The rear half of a three-pole 400 A breaker's case carries its terminals, contacts and mechanism. Datum: its back, under the handle's middle; x points to the load end, z to the front.

- Poles at y = 0 and ±63.5, with parts mostly up to 53 mm wide at the joint and 51.7 mm at the floor.
- Line terminals rest at z = 10, load terminals at z = 21 with M10 bolts and nuts at x = 138.
- Two M4 screws from the back hold each line terminal, at x = -63 and -51. Epoxy is poured over their live heads.
- A crossbar turns at (x 20, z 26) in two 22 mm bushes, at y = ±31.75, each with a baffle 30 mm across and 2 mm thick. It is assembled beforehand and laid in from the front.
- The mechanism takes 4.2 mm screws at x = -11 and 35.5, y = ±16.5.
- The cover meets the base at z = 80. Its 3 mm tongues can hold the outer rims at y = ±95.25, and its plugs can reach down to the crossbar's bushes.
- Mounting screws, 5.5 mm: x = -50 and 132, y = ±31.75.
- Arcs, with gas at 10 bar.
- Room ends at x = 160 and y = ±103.
- 2,000 a year.

The base has to insulate three poles, survive arcs and hold 10 bar. Glass-filled polyester does all three, and compression moulding forms the many seats in one piece.

The outer walls are 11 mm thick and stand 70 mm above the floor. Grooves in their rims take the cover's tongues. Held at floor and rim, a wall sees 1 × 70² / 8 over 11² / 6, which is 30 MPa. With its rim free it would see four times as much. Partitions about 10 mm thick part the poles.

The crossbar's bearings are slots, open to the front and round at the bottom. The finished crossbar drops in, and the mould's core draws straight out without slides. The cover's plugs then fill the slots above the bushes, and the baffles run in grooves, as arc gas would otherwise cross to the next pole.

Raised bosses carry the load terminals at z = 21. Hexagonal pockets in them keep the M10 nuts from turning, as no spanner reaches them once the case is shut.

The floor is 10 mm thick where the mechanism's screws need depth. Between them, pockets in the back thin it to 5 mm. Wells 6.5 mm deep take the line screws' heads with 3.2 mm of epoxy over them, as the heads are live and earthed steel lies behind the case. The case measures 279 × 203 mm at the joint.

CAD program (FreeCAD, mm):

```python
"""Breaker base. Its outer walls are held at their rims by the cover's tongues, and bear 10 bar of arc gas at 30 MPa."""

import math
import FreeCAD as App
import Part
from FreeCAD import Vector

PILOT_42 = 3.3
PILOT_48 = 3.8
PILOT_55 = 4.4
CLEAR_M4 = 4.5
CLEAR_M10 = 11
WASHER_M10 = (10.5, 23, 2.5)
PLAY = 0.2  # of pins and plates that move on cut or moulded faces
DRAFT = 1.5
DEEP_DRAFT = 0.6
SHUT_OFF = 3
RAIL_TOP = 30
BUS_TOP = 59
PAN_T = 2.5
LINER_T = 0.5
MAIN_Z = RAIL_TOP + PAN_T + LINER_T
POLE_PITCH = 63.5
POLES, PARTITIONS, OUTER_WALLS = (-POLE_PITCH, 0, POLE_PITCH), (-POLE_PITCH / 2, POLE_PITCH / 2), (-1.5 * POLE_PITCH, 1.5 * POLE_PITCH)
CASE_X = (-126, 153)
CASE_W = 203
CASE_SPLIT = 80
CASE_FLOOR = 10
CASE_ROOF = 5
CHAMBER_X, CHAMBER_W, CROSS_WALL = (-87, 109), 53.5, 4
CASE_CORNER, CASE_R, CHAMBER_R, CASE_FILLET, LINE_WAY, TERMINAL_WAY = 6, 3, 2, 1, 38, 32
WALL_SCREW_X, BOSS_SCREW_X, BOSS_SCREW_Y = (-65, 25, 115), (-34, 115), 38
CASE_SCREW_DEPTH = 20
CASE_BOSS = 12
CASE_RIB = 4
BACK_POCKETS, BACK_POCKET_W = ((-120, -93), (-85, -73), (-41, -19), (-3, 27), (43, 106), (116, 147)), 38
POT_W = 12
POT_DEPTH = 6.5
WALL_SEAL_X, SEAL_X, SEAL_W, SEAL_H, PHASE_SLOT_L, PHASE_SLOT_W = (-118, 145), (-50, 138), 3, 4, 11, 2.4
FIN_TAB = 5
FIN_SINK = 4
FIN_TAIL_X = -53
FIN_TAIL_H = 40
MOUNT_SCREW_X, MOUNT_SCREW_DEPTH = (-50, 132), 21
LOAD_PORT = 26
BAR_T = 5
BAR_TOP = BUS_TOP - MAIN_Z
BAR_UNDER = BAR_TOP - BAR_T
LINE_T = 4
LINE_UNDER = BAR_TOP - LINE_T
LINE_SCREW_X = (-63, -51)
LINE_RIB_X = -33
LINE_RIB_TOP = 15
LOAD_REST_X = (69, 73.5)
LOAD_SCREW_X = 118.5
LOAD_BOLT_X = 138
LOAD_BOLT_L = 25
HEATER_T = 4
HEATER_UNDER = BAR_UNDER - HEATER_T
STRAP_T = 5
CROSSBAR_AT = (20, 26)
BUSH_BORE = 22
BAFFLE_D = 30
BAFFLE_T = 2
FRAME_SCREW_X = (-11, 35.5)
FRAME_SCREW_Y = 16.5
FRAME_SCREW_DEPTH = 8
TRIP_AT = (84, CASE_SPLIT)
TRIP_D = 10
BIMETAL_W = 24
CHEEK_T = 1.5
CHUTE_X = (-84, -50)
CHUTE_W = 44
CHUTE_T = 2
CHUTE_SINK = 2
HOOD_X = (-49.5, -46.5)
HOOD_EAR = 1.3
HOOD_EAR_Z = 50
SIDES = (-1, 1)
BOSS_SCREWS = [(x, s * BOSS_SCREW_Y) for x in BOSS_SCREW_X for s in SIDES]
CASE_SCREWS = BOSS_SCREWS + [(x, y) for x in WALL_SCREW_X for y in OUTER_WALLS]
SEALS = ((WALL_SEAL_X, OUTER_WALLS), (SEAL_X, PARTITIONS))
FRAME_SCREWS = [(x, s * FRAME_SCREW_Y) for x in FRAME_SCREW_X for s in SIDES]
MOUNT_SCREWS = [(x, y) for x in MOUNT_SCREW_X for y in PARTITIONS]
LINE_SCREWS = [(x, y) for y in POLES for x in LINE_SCREW_X]
UP = Vector(0, 0, 1)


def discs(z, d, places, height):
    """Straight cylinders from the level z, up or down."""
    way = Vector(0, 0, math.copysign(1, height))
    return [Part.makeCylinder(d / 2, abs(height), Vector(x, y, z), way) for x, y in places]


def joined(arcs):
    """A closed wire of these arcs, in order, and the lines between them."""
    edges = []
    for arc, following in zip(arcs, arcs[1:] + arcs[:1]):
        edges += [arc, Part.makeLine(arc.Vertexes[-1].Point, following.Vertexes[0].Point)]
    return Part.Wire(edges)


def patch(z, xs, width, ys=(0,), radius=0):
    """Level rectangles from xs[0] to xs[1], one about each y."""
    x0, x1 = min(xs) + radius, max(xs) - radius
    wires = []
    for y in ys:
        y0, y1 = y - width / 2 + radius, y + width / 2 - radius
        corners = [Vector(x1, y1, z), Vector(x0, y1, z), Vector(x0, y0, z), Vector(x1, y0, z)]
        if radius:
            wires.append(joined([Part.makeCircle(radius, p, UP, 90 * i, 90 * i + 90) for i, p in enumerate(corners)]))
        else:
            wires.append(Part.makePolygon(corners + corners[:1]))
    return wires


def oblong(z, xs, y, width):
    """A slot about the centres of its two ends."""
    return joined([
        Part.makeCircle(width / 2, Vector(max(xs), y, z), UP, -90, 90),
        Part.makeCircle(width / 2, Vector(min(xs), y, z), UP, 90, 270),
    ])


def about(x, length):
    return (x - length / 2, x + length / 2)


def hexagon(z, across, places=((0, 0),)):
    r = across / 2 / math.cos(math.pi / 6)
    wires = []
    for x, y in places:
        points = [Vector(x + r * math.cos(i * math.pi / 3), y + r * math.sin(i * math.pi / 3), z) for i in range(6)]
        wires.append(Part.makePolygon(points + points[:1]))
    return wires


def inset(height, angle):
    return abs(height) * math.tan(math.radians(angle))


def drafted(z, xs, width, height, angle, ys=(0,), corner=0, radius=0):
    """Blocks that narrow by this draft angle as they leave the level z, on either side of it. The radius rounds their far ends."""
    d = inset(height, angle)
    near = patch(z, xs, width, ys, corner)
    far = patch(z + height, (min(xs) + d, max(xs) - d), width - 2 * d, ys, corner - d if corner else 0)
    blocks = [Part.makeLoft([a, b], True, True) for a, b in zip(near, far)]
    if radius:
        blocks = [
            block.makeFillet(radius, [e for e in block.Edges if all(abs(v.Z - z - height) < 1e-5 for v in e.Vertexes)])
            for block in blocks
        ]
    return blocks


def drafted_discs(z, d, places, height, angle):
    way = Vector(0, 0, math.copysign(1, height))
    return [Part.makeCone(d / 2, d / 2 - inset(height, angle), abs(height), Vector(x, y, z), way) for x, y in places]


def bays():
    """Each pole's lug bay, chamber and load bay, along x."""
    return (CASE_X[0] - 5, CHAMBER_X[0] - CROSS_WALL), CHAMBER_X, (CHAMBER_X[1] + CROSS_WALL, CASE_X[1] + 5)


def case_half(z):
    """The outside of base or cover, from the split to the level z."""
    return drafted(CASE_SPLIT, CASE_X, CASE_W, z - CASE_SPLIT, DEEP_DRAFT, corner=CASE_CORNER, radius=CASE_FILLET)[0]


def phase_slots(z):
    """Slots in the partitions' ends, from the level z to the split, lengthen the creepage between the terminals. They take the phase barriers, and grooves take their tails."""
    tail = math.copysign(FIN_TAIL_H / 2 + PLAY, z - CASE_SPLIT)
    slots = drafted(CASE_SPLIT + tail, (CASE_X[0], FIN_TAIL_X + PLAY), PHASE_SLOT_W, -tail, -DEEP_DRAFT, PARTITIONS)
    for x in CASE_X:
        slots += drafted(z, about(x, 2 * PHASE_SLOT_L), PHASE_SLOT_W, CASE_SPLIT - z, -DEEP_DRAFT, PARTITIONS)
    return slots


def screw_bosses(z):
    """Beside the partitions, from the split to the level z, so that no screw crosses the joint between two poles."""
    return drafted_discs(CASE_SPLIT, CASE_BOSS, BOSS_SCREWS, z - CASE_SPLIT, -DEEP_DRAFT)


def pot_well(y):
    far_w = POT_W - 2 * inset(POT_DEPTH, SHUT_OFF)
    return Part.makeLoft([oblong(0, LINE_SCREW_X, y, POT_W), oblong(POT_DEPTH, LINE_SCREW_X, y, far_w)], True, True)


def back_pockets():
    pockets = []
    for xs in BACK_POCKETS:
        pockets += drafted(0, xs, BACK_POCKET_W, CASE_FLOOR - CASE_ROOF, SHUT_OFF, POLES, CASE_R, CASE_FILLET)
    return pockets + [pot_well(y) for y in POLES]


HEXAGONS = {6: (10, 4, 5.2), 8: (13, 5.3, 6.8), 10: (16, 6.4, 8.4), 12: (18, 7.5, 10.8)}  # across flats, head, nut

(nut_af, _, nut_h), (axle_x, axle_z) = HEXAGONS[10], CROSSBAR_AT
nuts, slot_end = [(LOAD_BOLT_X, y) for y in POLES], CASE_X[0] + PHASE_SLOT_L
grooves = [y + s * (CHUTE_W + CHUTE_T) / 2 for y in POLES for s in SIDES]

base = case_half(0)
for xs in bays():
    base = base.cut(drafted(CASE_SPLIT, xs, CHAMBER_W, CASE_FLOOR - CASE_SPLIT, DEEP_DRAFT, POLES, CHAMBER_R, CASE_FILLET))
for x, width, sill in zip(CASE_X, (LINE_WAY, TERMINAL_WAY), (LINE_UNDER, BAR_UNDER)):
    base = base.cut(drafted(CASE_SPLIT, (x, 0), width, sill - CASE_SPLIT, DEEP_DRAFT, POLES))
base = base.cut(phase_slots(CASE_FLOOR))
base = base.cut(drafted(CASE_FLOOR, (slot_end - FIN_TAB - 2 * PLAY, slot_end), PHASE_SLOT_W, -FIN_SINK - PLAY, DEEP_DRAFT, PARTITIONS))
base = base.cut(back_pockets())
base = base.fuse(screw_bosses(CASE_FLOOR)).removeSplitter()

# A rib parts the line terminals from the mechanism; bosses carry the heaters and the load terminals
rest_z = HEATER_UNDER - CHEEK_T
for seats in (
    drafted(LINE_RIB_TOP, about(LINE_RIB_X, CASE_RIB), 2 * POLE_PITCH + CHAMBER_W, CASE_FLOOR - LINE_RIB_TOP, -DRAFT),
    drafted(rest_z, LOAD_REST_X, BIMETAL_W, CASE_FLOOR - rest_z, -DRAFT, POLES, CASE_FILLET),
    drafted(BAR_UNDER, (CHAMBER_X[1] + CROSS_WALL / 2, LOAD_BOLT_X), CASE_BOSS, CASE_FLOOR - BAR_UNDER, -DRAFT, POLES),
    drafted_discs(BAR_UNDER, LOAD_PORT - 1, nuts, CASE_FLOOR - BAR_UNDER, -DRAFT),
):
    base = base.fuse(seats).removeSplitter()
base = base.cut(discs(BAR_UNDER, PILOT_48, [(LOAD_SCREW_X, y) for y in POLES], CASE_FLOOR - BAR_UNDER - 1))
nut_tops = hexagon(BAR_UNDER, nut_af + 2 * PLAY, nuts)
nut_ends = hexagon(BAR_UNDER - nut_h, nut_af + 2 * PLAY - 2 * inset(nut_h, DEEP_DRAFT), nuts)
base = base.cut([Part.makeLoft([a, b], True, True) for a, b in zip(nut_tops, nut_ends)])
base = base.cut(drafted_discs(BAR_UNDER, CLEAR_M10, nuts, WASHER_M10[2] + STRAP_T + BAR_T - LOAD_BOLT_L - 1, DEEP_DRAFT))

# Bearings for the crossbar's bushes and the trip bar; grooves for the baffles, the cover's tongues, the arc chutes and their hoods
base = base.cut(Part.makeCylinder((BUSH_BORE + PLAY) / 2, 2 * POLE_PITCH, Vector(axle_x, -POLE_PITCH, axle_z), Vector(0, 1, 0)))
base = base.cut(drafted(axle_z, about(axle_x, BUSH_BORE + PLAY), 2 * POLE_PITCH, CASE_SPLIT - axle_z, -DEEP_DRAFT))
base = base.cut(drafted(axle_z - BAFFLE_D / 2 - PLAY, about(axle_x, BAFFLE_D + PLAY), BAFFLE_T + 4 * PLAY, CASE_SPLIT, -DEEP_DRAFT, PARTITIONS))
base = base.cut(Part.makeCylinder((TRIP_D + PLAY) / 2, 2 * POLE_PITCH, Vector(TRIP_AT[0], -POLE_PITCH, TRIP_AT[1]), Vector(0, 1, 0)))
for (start, end), walls in SEALS:
    base = base.cut(drafted(CASE_SPLIT, (start - PLAY, end + PLAY), SEAL_W + 2 * PLAY, -SEAL_H - PLAY, DRAFT, walls, 1))
base = base.cut(drafted(HOOD_EAR_Z - PLAY, (HOOD_X[0] - PLAY, HOOD_X[1] + PLAY), CHAMBER_W + 2 * (HOOD_EAR + PLAY), CASE_SPLIT - HOOD_EAR_Z + PLAY, -DEEP_DRAFT, POLES))
base = base.cut([
    Part.makeBox(CHUTE_X[1] - CHUTE_X[0] + 2 * PLAY, CHUTE_T + 2 * PLAY, CHUTE_SINK, Vector(CHUTE_X[0] - PLAY, y - CHUTE_T / 2 - PLAY, CASE_FLOOR - CHUTE_SINK))
    for y in grooves
])

# Screw holes
base = base.cut(discs(CASE_FLOOR, PILOT_42, FRAME_SCREWS, -FRAME_SCREW_DEPTH))
base = base.cut(drafted_discs(CASE_SPLIT - CASE_SCREW_DEPTH, PILOT_42, CASE_SCREWS, CASE_SCREW_DEPTH, -DEEP_DRAFT))
base = base.cut(discs(CASE_FLOOR, CLEAR_M4, LINE_SCREWS, -CASE_FLOOR))
base = base.cut(drafted_discs(MOUNT_SCREW_DEPTH, PILOT_55, MOUNT_SCREWS, -MOUNT_SCREW_DEPTH, -DEEP_DRAFT))

result = base.removeSplitter()
Part.show(result)
```
